Three hundred times a year we must close the rear end of a robot's gripper body and give its supply cable a place to plug in. The body is a hollow section, 52 mm wide and 77 mm high with 3 mm outside corners. Measured from the gripper's turning axis, it reaches 26 mm to each side, 31 mm one way and 46 mm the other. M3 threads, 8 mm deep, wait in its corners at 21.5 mm to each side, at -26.5 and +41.5 mm. The cable's socket has an M16 x 1 stem, 8 mm long, under a 21 mm hexagon, and belongs on the centreline at -12 mm. The cable hangs in a short loop that can snag, and the robot works in rain.

The end of the section is flat, so a flat plate closes it. It is laser-cut from 5052-H32 to the body's own outline, 52 x 77 mm with 3 mm corners, so that no edge stands out to catch the cable.

The socket decides the thickness. It screws straight into the plate, and 3.04 mm gives its M16 x 1 thread three full turns. The hexagon then bears on the outside. A 1.9 mm sheet would give it fewer than two.

Four 3.4 mm holes match the corner threads. They lie 4.5 mm from the edges, which leaves 2.8 mm of metal outside each. A snagged cable pulls on the plate between these four screws, with the socket well inside their rectangle.

A bare plate wouldn't keep rain out: water creeps between two flat metal faces and along a thread. Before the screws go in, the plate is bedded in an unbroken bead of sealant all round the end of the body, and the socket's thread and the underside of its hexagon are coated with it too. So are the undersides of the four screw heads, since water that runs down a screw's hole could come out behind the bead. The sealant is a neutral-cure silicone, which gives off no acid to attack the aluminium or the electronics. Whoever takes the plate off must clean both faces and lay a new bead.

CAD program (build123d, mm):

```python
"""Gripper cover."""

from functools import cache
from math import acos, sin, tan
from build123d import *

CLEAR = {2: 2.4, 2.5: 2.9, 3: 3.4, 4: 4.5, 5: 5.5, 6: 6.6, 8: 9.0}
SHEET = 3.04
DOWN = (0, 0, -1)
UNDER = (Align.CENTER, Align.CENTER, Align.MAX)
SIDES = (-1, 1)
BODY_X = 26
BODY_Y = (-31, 46)
BODY_Z = (-72, 107)
BODY_SCREWS = [(s * (BODY_X - 4.5), y) for s in SIDES for y in (BODY_Y[0] + 4.5, BODY_Y[1] - 4.5)]


def plan(z):
    """Sketch plane with (x, y); it extrudes toward +z."""
    return Plane.XY.offset(z)


def oblong(u0, u1, v0, v1, r=0):
    return [(u0, v0, r), (u1, v0, r), (u1, v1, r), (u0, v1, r)]


def path_of(points, closed=True):
    """Edges through corners (u, v), (u, v, radius) or (u, v, -chamfer)."""
    spots, runs = [Vector(p[0], p[1]) for p in points], []
    for k, p in enumerate(points):
        here, size = spots[k], p[2] if len(p) > 2 else 0
        if not size:
            runs.append((here, None, here))
            continue
        back, on = (spots[k - 1] - here).normalized(), (spots[(k + 1) % len(spots)] - here).normalized()
        half = acos(back.dot(on)) / 2
        leg = size / tan(half) if size > 0 else -size
        crest = here + (back + on).normalized() * (size / sin(half) - size) if size > 0 else None
        runs.append((here + back * leg, crest, here + on * leg))
    edges = []
    for k, (a, crest, b) in enumerate(runs):
        if (a - b).length > 1e-6:
            edges.append(Edge.make_line(a, b) if crest is None else Edge.make_three_point_arc(a, crest, b))
        if (closed or k + 1 < len(runs)) and (b - runs[(k + 1) % len(runs)][0]).length > 1e-6:
            edges.append(Edge.make_line(b, runs[(k + 1) % len(runs)][0]))
    return edges


def outline(points):
    face = Face(Wire(path_of(points)))
    return face if face.normal_at().Z > 0 else -face


def pad(plane, points, amount, mode=Mode.ADD, taper=0):
    extrude(plane * outline(points), amount, taper=taper, mode=mode)


def drill(places, d, depth):
    with Locations(*places):
        Cylinder(d / 2, depth, align=UNDER, mode=Mode.SUBTRACT)


def body_outline():
    return oblong(-BODY_X, BODY_X, *BODY_Y, 3)


BODY_SOCKET = Location(Plane((0, -12, BODY_Z[0] - SHEET), z_dir=DOWN))


@cache
def make_gripper_cover():
    # Plate, socket and screw heads are set in sealant, which isn't drawn
    with BuildPart() as cover:
        pad(plan(BODY_Z[0]), body_outline(), -SHEET)
        drill([Pos(x, y, BODY_Z[0]) for x, y in BODY_SCREWS], CLEAR[3], SHEET)
        drill([BODY_SOCKET], 16, SHEET)
    return cover.part


result = make_gripper_cover()
```
